Back half of a serving robot's head; the front half carries a screen. Datum: the head's middle on the seam between the halves; x across, y rearward, z up.

- Seam section: a full oval, 153 mm to each side, 103 up, 144 down. The halves must stay flush. Behind a camera on top, the front half reaches 16 mm over the seam.
- Steel head plate, rear face at y = -17, with M4 nuts at x = ±95, z = -50 and 35, reached from behind.
- Emergency stop in a dish 50 mm across at its rim, upright axis at y = 43, rim at z = 101.5. Allow a palm's blow of 150 N.
- Push button for a 16 mm hole in the back, z = 30; microphone behind the back, z = 0.
- The head plate and cables enter from below, at most 170 mm wide at the seam.
- Depth behind the seam up to 125 mm.
- 2,000 a year.

A closed, rounded form with deep screw wells is a moulding: ABS, 3 mm thick, drawn rearward. The oval shrinks steadily towards the back, 111 mm behind the seam, so it leaves the tool freely.

Four wells run from the back surface forward to the head plate. The M4 screws sit at their bottom, out of sight, and pull the shell straight against the steel. At the seam a rebate laps 2.6 mm over the front half's lip, which keeps both flush.

The dish's seat is a cone of 15 degrees that narrows downward. A blow on the button wedges the dish into the shell and doesn't peel its bond. The seat points across the draw, so it takes a slide in the tool.

The shell is narrowest in front of the dish, between the seat and the front half's tongue. With the axis at the brief's y = 43, the rebate would break into the seat there and leave only a bridge 1.6 mm wide and 1.5 mm thick. Without friction, a blow of 150 N stretches the ring round the dish with 150 / (2π tan 15°) = 89 N. That would be 37 MPa in the bridge's 2.4 mm², and ABS yields at about 40 MPa. The seat therefore lies 5 mm further rearward, at y = 48. The bridge has about 16 mm², and the stress is 6 MPa.

This departs from the axis in the brief. The designer of the stop and its dish is asked to move both 5 mm rearward too; their shapes stay the same. The lead engineer has to agree to the new axis before the tool is cut.

The back has a 16.3 mm hole for the push button and three 2 mm holes for the microphone. A notch below, 176 mm wide at the seam, lets plate and cables in.

The model, in build123d:

```python
"""Head shell. The origin is on the floor under the robot's middle; the brief's datum lies at y = -206, z = 1149.5."""

import functools
import math
from build123d import *

wall, gap = 3, 0.4
face_z = 1149.5
skull_rows = ((-208, 0, 153.4, 102.7, 144.5, 3.2, 3.9), (-181, 0, 152.6, 102.1, 141, 3.1, 3.7), (-155, 0, 150.5, 101.5, 132, 2.95, 3.4),
              (-132, 0, 145, 99.6, 118, 2.8, 3.1), (-113, 0, 132, 91, 101, 2.7, 2.9), (-101, 0, 112, 75, 81, 2.6, 2.7),
              (-95, 0, 84, 54, 58, 2.5, 2.5))
head_seam_y, tongue_y, tongue_half = -206, -190, (26, 58)
temple, temple_fade = ((151, 1141), (154.5, 1141), (154.5, 1156), (151, 1184)), 5  # a low pad on each side of the head shell ends in a step
stop_y = -158  # 5 behind the brief's axis, to leave a sound bridge between the dish's seat and the bezel's tongue
dish_top = 1251
dish_d = 50
dish_h = 5
release_z = face_z + 30
upright_y = -203
upright_size = (20, 40)
upright_front = upright_y - upright_size[1] / 2
head_t = 3
skull_wells = [(sx * 95, face_z + dz) for sx in (-1, 1) for dz in (-50, 35)]
head_lap = 3
well_d = 13
UP = (Align.CENTER, Align.CENTER, Align.MIN)
FAR = 600


def sin(degrees):
    return math.sin(math.radians(degrees))


def cos(degrees):
    return math.cos(math.radians(degrees))


def tan(degrees):
    return math.tan(math.radians(degrees))


def aim(point, way):
    """A plane at the point whose z runs along the way."""
    return Plane(point, x_dir=(0, 1, 0) if abs(way[0]) > 0.9 else (1, 0, 0), z_dir=way)


def front(y, z=0, x=0, rise=0):
    """A plane that looks forward, and upward by the rise."""
    return aim((x, y, z), (0, -cos(rise), sin(rise)))


def rear(y, z=0, x=0):
    return aim((x, y, z), (0, 1, 0))


def level(z, x=0, y=0):
    return aim((x, y, z), (0, 0, 1))


def peg(at, d, length, draft=0):
    """A round body that stands on the plane and widens by the draft."""
    with BuildPart(at) as p:
        if draft:
            Cone(d / 2, d / 2 + length * tan(draft), length, align=UP)
        else:
            Cylinder(d / 2, length, align=UP)
    return p.part


def slab(at, w, h, r, length, draft=0):
    """A rounded rectangle that stands on the plane and narrows by the draft."""
    with BuildPart() as p:
        with BuildSketch(at):
            if r >= h / 2:
                SlotOverall(w, h)
            elif r:
                RectangleRounded(w, h, r)
            else:
                Rectangle(w, h)
        extrude(amount=length, taper=draft)
    return p.part


def oval(w, top, bottom, n_top, n_bottom, count=32):
    """A full oval: n is 2 for an ellipse, and larger for squarer corners."""
    points = []
    for k in range(count):
        a = 360 * k / count - 90
        h, n = (top, n_top) if 0 <= a <= 180 else (bottom, n_bottom)
        r = (abs(cos(a)) ** n + abs(sin(a)) ** n) ** (-1 / n)
        points.append(Vector(w * r * cos(a), h * r * sin(a)))
    return Face(Wire([Edge.make_spline(points, periodic=True, parameters=list(range(count + 1)))]))


def slopes(points):
    """The angle by which each point's chord turns away from the first coordinate."""
    near = [(points[max(k - 1, 0)], points[min(k + 1, len(points) - 1)]) for k in range(len(points))]
    return [math.degrees(math.atan2(b[1] - a[1], b[0] - a[0])) for a, b in near]


dish_floor = dish_top - dish_h
head_plate_y = upright_front - head_t


@functools.cache
def skull_body(inset=0):
    turns = [0] + [-a for a in slopes([(row[0], row[2]) for row in skull_rows])[1:-1]] + [90]
    with BuildPart() as p:
        loft([front(y - inset * (sin(a) if a else 0.3), face_z) * oval(w - inset * cos(a), top - inset * cos(a), bottom - inset * cos(a), *n)
              for (y, _, w, top, bottom, *n), a in zip(skull_rows, turns)])
    return p.part


def before_head_seam(shift=0):
    """What belongs to the bezel: all in front of the seam, and a tongue behind the ceiling camera."""
    with BuildPart() as p:
        add(slab(front(head_seam_y + shift, face_z), FAR, FAR, 0, 200))
        with BuildSketch(level(face_z + 80)):
            edge = [(tongue_half[1] + shift, head_seam_y + shift), (tongue_half[0] + shift, tongue_y + shift)]
            Polygon((0, head_seam_y - 5), *edge, *[(-x, y) for x, y in edge[::-1]], align=None)
        extrude(amount=40)
    return p.part


def well(at, length, inset=0):
    """A screw well that stands on the plane, or the room that lies deeper than the inset in it."""
    return peg(at.offset(inset * 1.5), well_d - 2 * inset, length, 1)


def neck_notch():
    """The way into the head for its bracket and cables, widest at the seam"""
    flank = [(88 - abs(y - head_seam_y) * tan(5), y) for y in (head_plate_y - 2, head_seam_y, head_plate_y + 34)]
    with BuildPart() as p:
        with BuildSketch(level(face_z - 160)) as s:
            Polygon(*flank, *[(-x, y) for x, y in flank[::-1]], align=None)
            fillet(s.vertices().group_by(Axis.Y)[0] + s.vertices().group_by(Axis.Y)[-1], 4)
        extrude(amount=40)
    return p.part


def head_lip(play=0):
    """Within this the bezel laps under the head shell; with play it is the shell's rebate"""
    with BuildPart() as p:
        add(skull_body(wall / 2 + 0.2 - play))
        add(before_head_seam(head_lap + 2 * play), mode=Mode.INTERSECT)
    return p.part


def dish_body(length, inset=0):
    """The dish round the stop button; its flank is also its seat in the head."""
    return peg(level(dish_floor - wall + inset, 0, stop_y), dish_d - 2 * (dish_h + wall - inset) * tan(15) - 2 * inset, length, 15)


def skull_blank():
    with BuildPart() as p:
        add(skull_body())
        for sx in (-1, 1):
            with BuildSketch(front(head_seam_y)):
                Polygon(*[(sx * x, z) for x, z in temple][::sx], align=None)
            extrude(amount=32, dir=(-sx * tan(temple_fade), 1, tan(1)))
        add(skull_body(wall), mode=Mode.SUBTRACT)
        add(before_head_seam(gap), mode=Mode.SUBTRACT)
        add(head_lip(0.2), mode=Mode.SUBTRACT)
        # Screw wells, and holes for the microphone and the brake release
        with BuildPart():
            add([skull_body(1), slab(front(head_seam_y, face_z), 260, 160, 0, 30)])
            add(Compound([well(rear(upright_front, z, x), 140) for x, z in skull_wells]), mode=Mode.INTERSECT)
        for x, z in skull_wells:
            add([well(rear(upright_front, z, x), 140, 2), peg(rear(upright_front, z, x), 4.5, 5)], mode=Mode.SUBTRACT)
        add([peg(front(skull_rows[-1][0], face_z, x), 2, 5) for x in (-3.6, 0, 3.6)], mode=Mode.SUBTRACT)
        add(peg(front(skull_rows[-1][0], release_z), 16.3, 5), mode=Mode.SUBTRACT)
        add(neck_notch(), mode=Mode.SUBTRACT)
    return p.part


with BuildPart() as p:
    add(skull_blank())
    add(dish_body(30), mode=Mode.SUBTRACT)

result = p.part
```
